Each end of a lifting shaft hangs from the machine's frame in a bracket. Design the bracket's top piece, which joins it to the frame and must keep its place once the shaft has been aligned.

Datum: the bearing plate's front face is x = 0, with x toward the lifting wheel; the shaft's line is y = 0.

- Above: a flat steel pad 12 mm thick, x −37 to 193, y ±125. It may be drilled to suit.
- Below: the upright bearing plate, x −25 to 0, 220 mm wide, and two 12 mm stiffeners at y ±97 that run to x = 65.
- The wheel turns at x 72 to 88 and passes 58 mm below the pad's face.
- The bearing's centre is at x = 29, 273 mm below the pad. It pulls 9.2 kN down at one end of the shaft; at the other, 7.4 kN down with 5.6 kN along y.

Twelve a year.

This is a plate of S235, 146 × 250 × 15 mm, cut to outline. It runs 12 mm past the back of the bearing plate, so that joint can be welded on both sides.

Six M10 screws go up into the pad in two rows, at x = 31 and 86, y = 0 and ±65. The bearing pulls 2 mm from the first row, so I let that row take all of it: 7.4 / 3 = 2.5 kN a screw. The side force of 5.6 kN at 273 mm tips the flange about its edge and adds 2.6 kN at the far screws. Together that is 5.1 kN, or 88 MPa.

The 16 mm heads clear the stiffeners by 18 mm, and they stay 33 mm above the wheel's path.

The screws' 11 mm holes let the bracket shift while the shaft is aligned. Then two 8 mm dowel holes at x = 91, y ±105 are reamed together with the pad's, and the position is kept.

The model, in FreeCAD:

```python
"""Hanger flange. Its middle is x = 0 here, which is x = 36 from the bearing plate's front face; z = 0 lies against the pad, and z points down."""

import FreeCAD as App
import Part
from FreeCAD import Vector

CLEAR = {4: 4.5, 5: 5.5, 6: 6.6, 8: 9, 10: 11, 12: 13.5, 16: 18}  # clearance holes
PLATE_R = 5
DOWEL_D = 8
HANGER_FLANGE = (146, 250, 15)
HANGER_SCREWS, HANGER_DOWELS = [(x, y) for x in (-5, 50) for y in (-65, 0, 65)], [(55, -105), (55, 105)]


def holes(points, d, depth):
    return [Part.makeCylinder(d / 2, depth + 2, Vector(x, y, -1)) for x, y in points]


def slab(size, radius):
    length, width, height = size
    box = Part.makeBox(length, width, height, Vector(-length / 2, -width / 2, 0))
    corners = [e for e in box.Edges if e.BoundBox.ZLength > height / 2]
    return box.makeFillet(radius, corners)


def flat(size, *patterns):
    """A rectangular plate on z = 0; each pattern is (points, diameter)."""
    piece = slab(size, PLATE_R)
    for points, d in patterns:
        piece = piece.cut(holes(points, d, size[2]))
    return piece


result = flat(HANGER_FLANGE, (HANGER_SCREWS, CLEAR[10]), (HANGER_DOWELS, DOWEL_D))
Part.show(result)
```
